The stainless steel tube round a gas analyzer's mass filter, 31.75 mm outside with a 0.9 mm wall, has to be held upright on a 62 mm exit plate by this part, against a spring that pulls it off with up to 90 N. From the plate's top face and centre, the tube's end hangs 0.7 mm down into a 32.05 mm recess and its lowest windows begin 3 mm up; M3 threads in the plate lie at x = 0, y = ±23 mm, and four posts below it have M4 threads at radius 26 mm, at 24 degrees and every 90 from there, reached through the plate. All this stands in a housing of 66.65 mm bore, in high vacuum with bakes at 200 °C, and 300 are built a year.

A tube with a 0.9 mm wall can't take screws in its end, so it gets a flat ring, welded on. The ring is 304L like the tube, laser-cut from 3.04 mm sheet with the underside taken down to leave 2.8 mm. That face bears on the exit plate and sets the tube upright. At 2.8 mm the ring's top ends 0.2 mm below the tube's lowest windows.

The bore is 32.05 mm, 0.15 mm a side over the tube. The outside matches the plate's 62 mm and clears the housing by 2.3 mm a side.

Two 3.4 mm holes take screws into the plate alone, so that filter and plate can be handled as one unit. Four 4.5 mm holes let longer screws clamp ring and plate together on the posts.

The spring bends the ring little. Spread round the bore, with a lever of 10 mm: 90 × 10 / (π × 32.05 × 2.8² / 6) = 7 MPa.

The part in CadQuery (millimetres):

```python
"""Filter foot. It bears on the exit plate; the tube's end only centres it, clear of the recess floor."""

from math import cos, radians, sin
import cadquery as cq

M3_CLEAR = 3.4
M4_CLEAR = 4.5
SEAT_PLAY = 0.3
TUBE_D = 31.75
DECK_D = 62
FOOT_T = 2.8
FOOT_SCREW_R = 23
POST_R = 26
POST_ANGLE = 24
ROD_ANGLES = (0, 90, 180, 270)


def polar(r, angle):
    return r * cos(radians(angle)), r * sin(radians(angle))


POST_SPOTS = [polar(POST_R, POST_ANGLE + a) for a in ROD_ANGLES]
FOOT_SPOTS = [(0, FOOT_SCREW_R), (0, -FOOT_SCREW_R)]


foot = (
    cq.Workplane("XY")
    .circle(DECK_D / 2)
    .circle((TUBE_D + SEAT_PLAY) / 2)
    .extrude(FOOT_T)
    .faces(">Z")
    .workplane(origin=(0, 0, 0))
    .pushPoints(POST_SPOTS)
    .hole(M4_CLEAR)
    .pushPoints(FOOT_SPOTS)
    .hole(M3_CLEAR)
)

result = foot
```
